A spool throttles oil inside this sleeve, which slips into a valve body. Distances run inward from the housing's end face, a ring of 23.6 to 26.4 mm diameter that retains the sleeve.
- Body: 27 mm bore from 4.5 to 10.5; 32 mm inlet chamber to 26; 17.5 mm bore to 41, with the outlet beyond. Both bores need seals.
- Behind the ring: a 23 mm chamber at tank pressure.
- Pilot seat: 17.95 mm diameter, entering from behind to -3, with its O-ring between -7.5 and -4.5. Allow it end play.
- Spool: 16 mm nominal, 21.5 mm long, stroke 5 mm from the seat's end. Its metering edge is 8.5 mm from its nose, and its nose leads the oil out. It must shut 1 mm before its stop and must not be pulled shut by the flow.
- 345 bar outside, as little as 10 inside; 80 L/min of mineral oil at -20 to 70 °C.
- 2,000 a year.

Pressure from outside squeezes the bore, so the wall at the inlet is 4.5 mm (25 over 16 mm): 117 MPa at the bore, closing it by less than 0.009 mm. The spool's fit has to allow for that.

The oil enters through two rows of six holes. The 1 mm row opens fully before the 3.5 mm row, so the first jets are radial and pull less on the spool. The fine row starts at 11 mm, and the shut spool's edge stands at 10, which gives the 1 mm of overlap.

A shoulder at 23.5 mm ends the spool's opening stroke; a 16.6 mm relief before it gives the hone room to run out. The rear opens to 18 mm for the pilot seat, with a lead-in for its O-ring. Outside are two seal grooves, and the neck stops 0.3 mm short of the chamber's floor, so the sleeve is never clamped.

It is turned from 16MnCr5, cross drilled and case hardened; then the seal lands are ground and the bore honed.

CAD program (build123d, mm):

```python
"""Sleeve."""

from math import radians, tan
from build123d import *

PLAY = 0.1
BREAK = 0.3
LEAD_IN = 0.6
LAND_D = 27
NOSE_D = 17.5
RING_FLOOR = 43
HOUSING_HEX = 12
HOUSING_L = 17
FLOAT = 0.3  # end play of the sleeve, and of the seat in it
SPIGOT_D, SPIGOT_L, COLLAR_L, NECK_D, NOSE_END, THROAT_D = 22, 9.5, 10.5, 25, 35, 11
LAND_GROOVE, NOSE_GROOVE, BORE_RELIEF = (24, 5, 9), (15.2, 29, 33), (16.6, 22, 23.5)  # diameter, from, to
BORE = 16
SPOOL_L = 21.5
STROKE = 5
OVERLAP = 1
SPOOL_GROOVE = (13, 7.5, 13)
FINE_INLET_D, INLET_D, INLETS = 1, 3.5, 6
SEAT_D = 18
BONNET_L = 11
SLEEVE_AT = HOUSING_L
SPOOL_AT = SLEEVE_AT + BORE_RELIEF[2] - SPOOL_L
SEAT_AT = BONNET_L - HOUSING_HEX
SEAT_L = SPOOL_AT - STROKE - SEAT_AT
BORE_FROM = SEAT_AT + SEAT_L + FLOAT - SLEEVE_AT
NECK_END = RING_FLOOR - FLOAT - SLEEVE_AT
LAND_EDGE = SPOOL_AT + SPOOL_GROOVE[2] - STROKE + OVERLAP - SLEEVE_AT  # the metering edge in the sleeve, as it shuts
FINE_INLETS_AT, INLETS_AT = LAND_EDGE + FINE_INLET_D / 2, LAND_EDGE + FINE_INLET_D + INLET_D / 2
LEAD_L = LEAD_IN / tan(radians(30))
CUT = Mode.SUBTRACT
SLEEVE_SPIGOT = [(SPIGOT_D - 2 * BREAK, -SPIGOT_L), (SPIGOT_D, BREAK - SPIGOT_L), (SPIGOT_D, 0)]
SLEEVE_COLLAR = [(LAND_D - PLAY, 0), (LAND_D - PLAY, COLLAR_L - BREAK), (LAND_D - PLAY - 2 * BREAK, COLLAR_L)]
SLEEVE_NECK = [(NECK_D, COLLAR_L), (NECK_D, NECK_END - BREAK), (NECK_D - 2 * BREAK, NECK_END)]
SLEEVE_NOSE = [(NOSE_D - PLAY, NECK_END), (NOSE_D - PLAY, NOSE_END - LEAD_IN), (NOSE_D - PLAY - 2 * LEAD_IN, NOSE_END)]
SLEEVE_INSIDE = [(SEAT_D + 2 * LEAD_IN, -SPIGOT_L), (SEAT_D, LEAD_L - SPIGOT_L), (SEAT_D, BORE_FROM),
                 (BORE + 2 * BREAK, BORE_FROM), (BORE, BORE_FROM + BREAK), (BORE, BORE_RELIEF[2])]


def turn(outline, mode=Mode.ADD):
    """Revolves a half section, closed to the axis."""
    points = dict.fromkeys([(0, outline[0][1]), *[(d / 2, z) for d, z in outline], (0, outline[-1][1])])
    with BuildSketch(Plane.XZ) as half:
        Polygon(*points, align=None)
    add(revolve(half.sketch, Axis.Z, mode=Mode.PRIVATE), mode=mode)


def hole(d, start, end):
    turn([(d, start), (d, end)], CUT)


def groove(root, start, end):
    with BuildSketch(Plane.XY.offset(start)) as ring:
        Circle(root)
        Circle(root / 2, mode=CUT)
    extrude(ring.sketch, end - start, mode=CUT)


def cross_holes(d, z, count, start=0):
    with Locations((0, 0, z)), PolarLocations(0, count, start):
        Cylinder(d / 2, LAND_D, rotation=(0, 90, 0), align=(Align.CENTER, Align.CENTER, Align.MIN), mode=CUT)


with BuildPart() as sleeve:
    turn(SLEEVE_SPIGOT + SLEEVE_COLLAR + SLEEVE_NECK + SLEEVE_NOSE)
    groove(*LAND_GROOVE)
    groove(*NOSE_GROOVE)
    turn(SLEEVE_INSIDE, CUT)
    hole(*BORE_RELIEF)
    hole(THROAT_D, 0, NOSE_END)
    cross_holes(INLET_D, INLETS_AT, INLETS)
    cross_holes(FINE_INLET_D, FINE_INLETS_AT, INLETS, 180 / INLETS)

result = sleeve.part
```
